Under the rear deck of a quadcopter, a radio receiver 11 mm wide, up to 22 mm long and 4.5 mm thick has to be held and protected from grass and stones. The deck is a flat plate 2.5 mm thick; from the board stack's centre, y rearward, countersunk M2 × 8 screws come down through it at (±4, 40.4) mm, and a window 9 mm wide from y = 46.5 to 68.7 lets the receiver's wires up, while its thin antenna lead leaves to the rear. Other screw heads limit the room to x = ±8, a second window and the deck's rear edge to y = 36 to 72, and the ground to 8 mm below the deck; 1,000 are needed a year, and the receiver must come out without tools once the holder is off.

The deck can serve as a lid, so the holder is an open tray. TPU cushions the receiver and takes self-tapping screws, and the tray moulds without a slide.

Its walls and floor are 1.4 mm. With a pocket 12 mm wide, the outside is 14.8 mm, inside the 16 mm between the screw heads. The tray is 6 mm deep and the pocket 4.6 mm, just enough for a 4.5 mm receiver under the lid.

The pocket is 24 mm long, so shorter receivers fit too. Four round ribs leave 10.4 mm between them and press an 11 mm receiver by 0.3 mm on each side. They are tapered at the top, so it can be pushed in by hand. A 4.5 mm receiver then lies 0.1 mm below the rim, and a thinner one deeper, where fingers can't grip it. So before it goes in, stick a 3 mm wide strip of 0.06 mm polyimide tape along its underside, and turn a free tail up behind it, beside the antenna lead. Set forward, even a 22 mm receiver leaves 2 mm for the tail, which stands up into the deck's window. With the holder off, pull the tail and the receiver lifts out.

Ahead of the pocket is a solid block with two 1.6 mm pilot holes. It is as deep as the tray, so the M2 × 8 screws end inside it. A 3 mm notch in the rear wall lets the antenna lead out.

The part in CadQuery (millimetres):

```python
"""Receiver holder. A tray under the rear deck, with the deck as its lid and its rim at z = 0. Four ribs grip the receiver."""

import cadquery as cq

RIB_R = 0.7
RIB_GRIP = 0.3
RIB_LEAD = 0.6
TRAY_FROM, TRAY_TO, TRAY_H, TRAY_WALL, TRAY_NOTCH = 37.4, 69, 6, 1.4, 3
RECEIVER_W, RECEIVER_ROOM, RECEIVER_RIBS = 11, 24, (52, 59)  # for a receiver 11 wide, to 22 long and to 4.5 thick
TRAY_PLAY, TRAY_RIB_L = 0.5, 4
TRAY_SCREW, TRAY_PILOT = (4, 40.4), 1.6


def pair(*places):
    """Each place on the left and on the right."""
    return [(side * x, y) for x, y in places for side in (1, -1)]


def grip_ribs(places, z, length):
    """Round ribs from z up, tapered at their leading ends."""
    return (
        cq.Workplane("XY", origin=(0, 0, z))
        .pushPoints(places)
        .circle(RIB_R)
        .extrude(length)
        .faces(">Z")
        .edges()
        .chamfer(RIB_LEAD)
    )


room, floor = RECEIVER_W + 2 * TRAY_PLAY, TRAY_WALL - TRAY_H
tray = (
    cq.Workplane("XY", origin=(0, TRAY_FROM, -TRAY_H))
    .box(room + 2 * TRAY_WALL, TRAY_TO - TRAY_FROM, TRAY_H, centered=(True, False, False))
    .edges("|Z")
    .fillet(TRAY_WALL)
)
# the pocket, and a notch in its rear wall for the antenna's lead
pocket = (
    cq.Workplane("XY", origin=(0, TRAY_TO - TRAY_WALL - RECEIVER_ROOM, floor))
    .box(room, RECEIVER_ROOM, -floor, centered=(True, False, False))
    .edges("|Z")
    .fillet(TRAY_PLAY)
)
notch = cq.Workplane("XY", origin=(0, TRAY_TO - TRAY_WALL, floor)).box(
    TRAY_NOTCH, 2 * TRAY_WALL, -floor, centered=(True, True, False)
)
ribs = grip_ribs(pair(*[(RECEIVER_W / 2 - RIB_GRIP + RIB_R, y) for y in RECEIVER_RIBS]), floor, TRAY_RIB_L)

result = (
    tray.cut(pocket)
    .cut(notch)
    .union(ribs)
    .copyWorkplane(cq.Workplane("XY"))
    .pushPoints(pair(TRAY_SCREW))
    .hole(TRAY_PILOT)
)
```
